Wire looms run along the inside of a gas-filled switchgear tank and across the steel front plate of its spring mechanism. They need fixed points to which they can be strapped, so that they stay clear of moving levers.

- Takes one nylon strap, 4.8 mm wide and 1.3 mm thick, which passes crosswise beneath the loom.
- The loom is 10 to 13 mm thick. Its underside lies 4 mm from the face that carries it.
- Sits on flat 3 mm stainless tank wall or on 5 mm mild steel plate. The tank wall must stay gas-tight, so no hole may go through it.
- Carries the loom's weight and the jolts of 10,000 switching operations.
- Must not chafe strap or wires.
- Surroundings: dry SF6, no service for life.
- 8,400 a year.

The tank wall may not be pierced, so this is a small bridge welded on by its two feet. Stainless 304 suits the tank's own sheet and needs no coating in the dry gas.

It is a strip 6 mm wide and 1 mm thick, 28 mm long over the feet. The crown's underside stands 3 mm off the wall, which lets a 1.3 mm strap through with 1.7 mm to spare. Its top is at 4 mm, where the loom rests. The crown is flat for about 7 mm, for a strap 4.8 mm wide. Sloping legs lead down to the feet, each with a little over 5 mm of flat for its weld.

The bridge lies lengthwise under the loom, so the strap goes straight round both. At 8,400 a year a blanking and bending tool pays, and tumbling takes the burr off the edges that touch the strap.

The part in build123d (millimetres):

```python
"""Tie bridge."""

import math
from build123d import *

def polar(radius, angle):
    return Vector(radius, 0).rotate(Axis.Z, angle)


def heading(v):
    return math.degrees(math.atan2(v.Y, v.X))


BRIDGE_T = 1
BRIDGE_HIGH = 4


def outline(*points, plane=Plane.XY):
    """A polygon; a third number rounds that corner."""
    with BuildSketch() as sketch:
        with BuildLine():
            Polyline(*[tuple(p)[:2] for p in points], close=True)
        make_face()
        for p in points:
            if isinstance(p, tuple) and len(p) == 3:
                fillet(sketch.vertices().sort_by_distance(p[:2])[0], p[2])
    face = sketch.face()
    return plane * (face if face.normal_at().Z > 0 else -face)


def folded(points, t, inside, plane=Plane.XY):
    """The section of a bent strip: points run along one face, and the metal lies to their left."""
    points = [Vector(p) for p in points]
    ways = [heading(b - a) for a, b in zip(points, points[1:])]
    near, far = [points[0]], [points[0] + polar(t, ways[0] + 90)]
    for p, before, after in zip(points[1:], ways, ways[1:]):
        bend = (after - before + 180) % 360 - 180
        q = p + polar(t / math.cos(math.radians(bend / 2)), before + bend / 2 + 90)
        near.append((p.X, p.Y, inside + t * (bend > 0)))
        far.append((q.X, q.Y, inside + t * (bend < 0)))
    return outline(*near, points[-1], points[-1] + polar(t, ways[-1] + 90), *far[::-1], plane=plane)


high = BRIDGE_HIGH - BRIDGE_T
with BuildPart() as part:
    extrude(folded([(-14, 0), (-8, 0), (-4, high), (4, high), (8, 0), (14, 0)], BRIDGE_T, BRIDGE_T, Plane.XZ), 3, both=True)

result = part.part
```
